- Lower half of the closed drive module of a building-block car. All inner parts are laid in from above, then a lid closes it at z = 16 mm.
- Datum: x forward, y left, z up, origin on the middle axle.
- Room: |y| under 20 back to x = −40; under 12 from x = 12 to 60. Studs on an 8 mm grid point down, from about z = −4.
- Cross axles, 4.8 mm, enter from both sides at z = 0: x = −24, 0, 16, 24, 48. They must never reach cell or board.
- Two motors, 20.1 mm high and 15.1 mm wide between upright flats: axes y = ±8.2, z = 16, front faces x = −8.6.
- Gear pins 2 × 20 mm across the car: x = 3.5 and 14.6, z = 16.
- Output journals 6.8 mm: x = 24, z = 12.
- Pouch cell 30 × 25 × 6 mm on edge from x = 28; may swell 0.7 mm.
- Board underside at z = 3.7. Facing down, at (x, y): key (−13, 0), lamps (−13, ±7.3), USB (−21.3, 0), sensor ports (−35.8, ±12).
- 30,000 a year, indoor toy.

Motors and gear pins all have their axes at z = 16, so the split there lets each drop into an open half seat. I mould the shell in ABS with 1.3 mm walls and 0.6 degrees of draft; a slide on each side forms the axle holes.

The outputs lie 4 mm below the split. A tapered notch in each side wall lets them in from above, and the lid fills it. The axle holes are blind and end 5.9 mm from their mouths, short of cell and board. The pillars for the gear pins have a lead-in at the top, because paired gears come down between them.

Flat walls 6.7 mm apart at the floor hold the pouch with its swelling, and a slot lets its lead out. Three posts and two ribs carry the board, and three bosses take the lid's screws. Studs are hollow under the gears and cell and solid round the key and ports. The USB mouth sits in a recess, so the plug reaches it through the wall.

The part in build123d (millimetres):

```python
"""Shell. The studded half of the module, with the key, lamp and socket openings. It holds every inner part in its place before the lid goes on."""

import math
from functools import cache
from build123d import *

PITCH = 8
HOLE, CBORE, CBORE_H = 4.9, 6.2, 0.8
LEAD = 0.3  # lead-in chamfer on studs, hubs and bores
SOCKET_W, SOCKET_L = 6.9, 7.0  # they size the boss round an axle hole
STUD, STUD_H, STUD_BORE = 4.8, 1.7, 3.0  # bore 3.2 in the standard
BLEND, CORNER = 0.6, 1.0  # radii in a hollow: between wall and floor, and between wall and wall
DRAFT = 0.6
SLOPE = math.tan(math.radians(DRAFT))
MODULE, BIG, SMALL = 1, 36, 12
IDLER_X = MODULE * (BIG + SMALL) // 2
WHEEL_X = 2 * IDLER_X
TAIL, STEP, NOSE = -39.9, 11.9, 59.9
BODY_Y, NOSE_Y, WALL = 19.9, 11.9, 1.3
FACE_Z = -3.9
SPLIT_Z = 16
FLOOR_Z = FACE_Z + WALL
SHELL_BLEND = 0.4  # as much as the corner of the cell leaves
AXLE_HOLES = {-IDLER_X: BODY_Y, 0: BODY_Y, 16: NOSE_Y, IDLER_X: NOSE_Y, WHEEL_X: NOSE_Y}
AXLE_HOLE_L = 5.6  # blind, so that no axle can be pushed into the cell or the board
KEY_X = -13
KEY_D = 5.8
LAMP_Y, LAMP_L, LAMP_W = 7.3, 3.6, 1.1
USB_X, USB_L, USB_W, USB_H, USB_FLARE = -21.3, 7.5, 2.5, 6.5, 0.25  # micro-USB B; its flared mouth is 8.0 x 3.0
PORT_X, PORT_Y, PORT_L, PORT_W = -35.8, 12, 9.0, 3.8  # a sensor's plug is a brick that is pressed over the port's collar, as on two studs
CONTACTS_L = 8.2
CONTACTS_W = 2.5
FINE = 0.6
PINION = 8
WHEEL = 29
OUTPUT = 26
OUT_X, OUT_Z = IDLER_X, MODULE * SMALL  # the output lies over the front idler
MID_X = OUT_X - math.sqrt((FINE * (PINION + OUTPUT) / 2) ** 2 - (SPLIT_Z - OUT_Z) ** 2)
CROWN_X = MID_X - FINE * (PINION + WHEEL) / 2
SHAFT = 2
SHAFT_L = 20
GEAR_OUT = 8.4
END_PLAY = 0.05
JOURNAL_BORE = 7.0
JOURNAL_RIB = (3.5, 5.15)
JOURNAL_IN = 3.6
NOTCH_W, NOTCH_LEAN = 10.2, 4  # the shell's notch over each output, which a tongue of the lid fills
MOTOR_X = -8.6
MOTOR_Y = 8.2
MOTOR_D = 20.1
MOTOR_BOSS = 6.15
SEAT_W, FRONT_SEAT, SADDLE = 8.8, (MOTOR_X, MOTOR_X + 1.5), (-31.7, -30.3)  # the two walls under a motor
CELL_X = 28.1
CELL_T = 6
CELL_SWELL = 0.7
BOARD_Z = 3.7
BOARD_SCREWS = [(-29.5, 0), (-14, 14.7), (-14, -14.7)]
CASE_SCREWS = [(-37.5, 0, 180), (40, 8.2, 90), (40, -8.2, -90)]  # x, y, the way to the wall
PILOT = 1.6
SCREW_BOSS = 4.6


def turned(*points):
    """A solid of revolution about z, from (radius, z) corners."""
    with BuildPart() as part:
        with BuildSketch(Plane.XZ):
            with BuildLine():
                Polyline(*points, close=True)
            make_face()
        revolve(axis=Axis.Z)
    return part.part


def drafted(sketch, root, tip, draft=DRAFT):
    """A sketch that is symmetric across y, extruded from the height root to the height tip; it narrows on the way."""
    with BuildPart() as part:
        extrude(sketch, amount=abs(tip - root), taper=draft)
    middle = Axis((0, sketch.bounding_box().center().Y, 0), (1, 0, 0))
    return Pos(0, 0, root) * part.part.rotate(middle, 180 if tip < root else 0)


def rib(x0, x1, y0, y1, root, tip, draft=DRAFT):
    """A drafted block that is full size at the height of its root."""
    with BuildSketch() as plan:
        with Locations(((x0 + x1) / 2, (y0 + y1) / 2)):
            Rectangle(abs(x1 - x0), abs(y1 - y0))
    return drafted(plan.sketch, root, tip, draft)


def pocket(sketch, mouth, floor, blend=BLEND, corner=CORNER):
    """The hollow that a core leaves: drafted from its mouth, rounded in every corner, and blended into its floor."""
    with BuildSketch() as plan:
        add(sketch)
        fillet(plan.vertices(), corner)
    way = (0, 0, math.copysign(1, floor - mouth))
    cores = []
    for face in plan.faces():
        with BuildPart() as core:
            extrude(face, amount=abs(floor - mouth), dir=way)
            draft(core.faces() - core.faces().filter_by(Axis.Z), Plane((0, 0, 0), z_dir=way), DRAFT)
            if blend:
                fillet(core.faces().sort_by(Axis((0, 0, 0), way))[-1].edges(), blend)
        cores.append(core.part)
    return Pos(0, 0, mouth) * Part(Compound(cores).wrapped)


def post(d, root, tip, draft=DRAFT):
    """A drafted round boss."""
    return turned((0, root), (d / 2, root), (d / 2 - math.tan(math.radians(draft)) * abs(tip - root), tip), (0, tip))


@cache
def socket_bore(length=SOCKET_L):
    """Counterbored hole from a mouth at z = 0 toward +z; it ends 0.3 beyond length. Here it takes an axle, and the boss closes its end."""
    end = length + 0.3
    return turned((0, -1), (CBORE / 2, -1), (CBORE / 2 - 0.05, CBORE_H), (HOLE / 2 + SLOPE * (end - CBORE_H), CBORE_H), (HOLE / 2, end), (0, end))


def side_bore(x, y, z, length=SOCKET_L):
    """A socket bore with its mouth at (x, y, z), running toward y = 0."""
    return Plane((x, y, z), x_dir=(1, 0, 0), z_dir=(0, -math.copysign(1, y), 0)) * socket_bore(length)


@cache
def stud(bore=0):
    """A stud on z = 0, with a lead-in round its top."""
    return turned((bore / 2, 0), (STUD / 2, 0), (STUD / 2, STUD_H - LEAD), (STUD / 2 - LEAD, STUD_H), (bore / 2, STUD_H))


def case(inset, root, tip):
    """The module's outline, full size at the split."""
    return [rib(TAIL + inset, STEP - inset, inset - BODY_Y, BODY_Y - inset, root, tip), rib(0, NOSE - inset, inset - NOSE_Y, NOSE_Y - inset, root, tip)]


def case_inside():
    with BuildSketch() as plan:
        for end, y in ((STEP, BODY_Y), (NOSE, NOSE_Y)):
            with Locations(((TAIL + end) / 2, 0)):
                Rectangle(end - TAIL - 2 * WALL, 2 * (y - WALL))
    return plan.sketch


def across(x, z, d, y0, y1):
    """A cylinder along y."""
    return Plane((x, 0, z), x_dir=(1, 0, 0), z_dir=(0, 1, 0)) * turned((0, y0), (d / 2, y0), (d / 2, y1), (0, y1))


def screw_boss(root, tip, size=SCREW_BOSS):
    """A boss that is run into the wall on its +x side."""
    with BuildSketch() as plan:
        Circle(size / 2)
        Rectangle(3, size, align=(Align.MIN, Align.CENTER))
    return drafted(plan.sketch, root, tip)


CASE_PLACES = [Location((x, y, 0), a) for x, y, a in CASE_SCREWS]


def screw_bosses(root, tip, size=SCREW_BOSS):
    with BuildPart() as part:
        with Locations(*CASE_PLACES):
            add(screw_boss(root, tip, size))
        split(bisect_by=Plane.YZ.offset(TAIL + WALL / 2))
    return part.part


def gear_seats(root):
    """What both halves have: pillars with a lead-in for the two gear pins, the inner bearing rib of each output, and the front wall of each motor."""
    inner, mouth = GEAR_OUT + END_PLAY - SLOPE * abs(SPLIT_Z - root), GEAR_OUT + END_PLAY + LEAD
    with BuildPart() as part:
        for s in (1, -1):
            add(rib(CROWN_X - 2.2, CROWN_X + 2.2, s * inner, s * 11.4, root, SPLIT_Z))
            add(rib(MID_X - 2.2, MID_X + 2.2, s * inner, s * (NOSE_Y - 0.5), root, SPLIT_Z))
        add(rib(CROWN_X - 4, MID_X + 4, -mouth, mouth, SPLIT_Z, SPLIT_Z + math.copysign(2 * LEAD, root - SPLIT_Z), 45), mode=Mode.SUBTRACT)
        for s in (1, -1):
            add(rib(OUT_X - 4.9, OUT_X + 4.9, s * JOURNAL_RIB[0], s * JOURNAL_RIB[1], root, OUT_Z))
            add(rib(*FRONT_SEAT, s * (MOTOR_Y - SEAT_W / 2), s * (MOTOR_Y + SEAT_W / 2), root, SPLIT_Z))
    return part.part


def journal_seats():
    return [across(OUT_X, OUT_Z, JOURNAL_BORE, s * (JOURNAL_IN - 0.3), s * (NOSE_Y + 1)) for s in (1, -1)]


def on_motors(d, x0, x1):
    """A cylinder on the axis of each motor."""
    return [Location((0, s * MOTOR_Y, SPLIT_Z), (0, 90, 0)) * turned((0, x0), (d / 2, x0), (d / 2, x1), (0, x1)) for s in (1, -1)]


def shaft_seats():
    """Half of each lies in the shell and half in the lid: the gear pins, the outputs and the motors' front bosses."""
    gear_pins = [across(x, SPLIT_Z, SHAFT + 0.02, -SHAFT_L / 2 - 0.1, SHAFT_L / 2 + 0.1) for x in (CROWN_X, MID_X)]
    return gear_pins + journal_seats() + on_motors(MOTOR_BOSS + 0.05, *FRONT_SEAT)


def shell_bores(side):
    return [side_bore(x, side * y, 0, AXLE_HOLE_L) for x, y in AXLE_HOLES.items()]


def output_notch(play=0.0):
    return rib(OUT_X - NOTCH_W / 2 + play, OUT_X + NOTCH_W / 2 - play, -NOSE_Y - 1, NOSE_Y + 1, SPLIT_Z, OUT_Z, NOTCH_LEAN)


HOLLOW_STUDS = [(x, y) for x in range(52, -12, -PITCH) for y in range(-16, 24, PITCH) if abs(y) < (NOSE_Y if x > STEP - 4 else BODY_Y)]
SOLID_STUDS = [(x, y) for x in (-12, -20) for y in (-16, 16)] + [(-28, y) for y in range(-16, 24, PITCH)] + [(-36, 0)]


def axle_boss(x, y, root):
    """Round a blind axle hole in the wall at y. Its gable leaves room for the clipped pins of the board's sockets."""
    top = SOCKET_W / 2
    with BuildPart() as part:
        add(rib(x - 4.2, x + 4.2, y - math.copysign(SOCKET_L + 0.4, y), y - math.copysign(0.5, y), root, top))
        for way in (1, -1):
            split(bisect_by=Plane((x + way * 1.5, 0, top), z_dir=(way, 0, 1)), keep=Keep.BOTTOM)
    return part.part


def cell_pocket(root):
    """Flat walls up to the split, on both faces of the pouch and across its tail, with a slot for its lead."""
    half = (CELL_T + CELL_SWELL) / 2
    with BuildPart() as part:
        add(rib(CELL_X - 1.5, CELL_X - 0.1, -half - 0.5, half + 0.5, root, SPLIT_Z))
        for s in (1, -1):
            add(rib(CELL_X - 0.5, NOSE - 0.5, s * half, s * (half + 1.5), root, SPLIT_Z))
            add([rib(x - 0.65, x + 0.65, s * (half + 0.5), s * (NOSE_Y - 0.5), root, 8) for x in (34, 55)])
            add(rib(OUT_X, OUT_X + 5, s * (JOURNAL_IN - 0.35), s * 6, SPLIT_Z, OUT_Z), mode=Mode.SUBTRACT)  # for the lid's bearing rib
        add(rib(CELL_X - 2, CELL_X + 1, -0.8, 0.8, SPLIT_Z, -1), mode=Mode.SUBTRACT)
        add(rib(CELL_X - 0.3 - LEAD, NOSE + 1, -half - 0.2 - LEAD, half + 0.2 + LEAD, SPLIT_Z, SPLIT_Z - 2 * LEAD, 45), mode=Mode.SUBTRACT)
    return part.part


def usb_mouth(play=0.0):
    """Micro-USB B: the wide side is toward +x."""
    x, y = USB_W / 2 + play, USB_L / 2 + play
    with BuildSketch() as mouth:
        Polygon((x, -y), (x, y), (0, y), (-x, y - 1), (-x, 1 - y), (0, -y), align=None)
    return mouth.sketch


root, ports = FLOOR_Z - 0.1, [(PORT_X, PORT_Y), (PORT_X, -PORT_Y)]
with BuildPart() as part:
    add(case(0, SPLIT_Z, FACE_Z))
    add(pocket(case_inside(), SPLIT_Z, FLOOR_Z, SHELL_BLEND), mode=Mode.SUBTRACT)
    add(output_notch(), mode=Mode.SUBTRACT)
    add(gear_seats(root))
    add(cell_pocket(root))
    for s in (1, -1):
        add([axle_boss(x, s * y, root) for x, y in AXLE_HOLES.items()])
        add(rib(7.5, STEP - 0.5, s * 12.2, s * 13.5, root, BOARD_Z))
        add(rib(*SADDLE, s * (MOTOR_Y - SEAT_W / 2), s * (MOTOR_Y + SEAT_W / 2), root, SPLIT_Z - MOTOR_D / 2 + 1.5))
    add(on_motors(MOTOR_D, *SADDLE), mode=Mode.SUBTRACT)
    with Locations(*BOARD_SCREWS):
        add(post(SCREW_BOSS - 0.2, root, BOARD_Z))
        add(post(PILOT + 0.06, BOARD_Z, FLOOR_Z + 0.4), mode=Mode.SUBTRACT)
    add(screw_bosses(root, SPLIT_Z))
    with Locations(*CASE_PLACES):
        add(post(PILOT + 0.1, SPLIT_Z, 8.6), mode=Mode.SUBTRACT)
    add(shaft_seats() + shell_bores(1) + shell_bores(-1), mode=Mode.SUBTRACT)
    for spots, bore in ((HOLLOW_STUDS, STUD_BORE), (SOLID_STUDS, 0)):
        with Locations(*[Location((x, y, FACE_Z), (180, 0, 0)) for x, y in spots]):
            add(stud(bore))
    with BuildSketch(Plane.XY.offset(FACE_Z)):  # a port's collar has rounded ends, a wider middle, and two notches in each side
        with Locations(*ports):
            RectangleRounded(6.2, 14, 2.4)
            Rectangle(7.4, 9.6)
            Rectangle(PORT_W, PORT_L, mode=Mode.SUBTRACT)
            with GridLocations(0, 3.6, 1, 2):
                Rectangle(PORT_W + 1.7, 1.5, mode=Mode.SUBTRACT)
    extrude(amount=-STUD_H)
    with BuildSketch(Plane.XY.offset(FLOOR_Z)):
        with Locations((KEY_X, 0)):
            Circle(KEY_D / 2 + 0.15)
        with Locations((KEY_X, LAMP_Y), (KEY_X, -LAMP_Y)):
            Rectangle(LAMP_L, LAMP_W + 0.1)
        with Locations((USB_X, 0)):
            add(usb_mouth(USB_FLARE + 0.1))
        with Locations(*ports):
            Rectangle(CONTACTS_W + 0.5, CONTACTS_L + 0.5)
    extrude(amount=-WALL, mode=Mode.SUBTRACT)
    x, y = USB_W / 2 + USB_FLARE + 0.5, USB_L / 2 + USB_FLARE + 0.5
    add(rib(USB_X - x, USB_X + x, -y, y, FLOOR_Z, BOARD_Z - USB_H - 0.2, 30), mode=Mode.SUBTRACT)  # the socket's mouth lies in this recess
    x, y = CONTACTS_W / 2 + 0.25 + LEAD, CONTACTS_L / 2 + 0.25 + LEAD
    add([rib(px - x, px + x, py - y, py + y, FLOOR_Z, FLOOR_Z - 2 * LEAD, 45) for px, py in ports], mode=Mode.SUBTRACT)

result = part.part
```
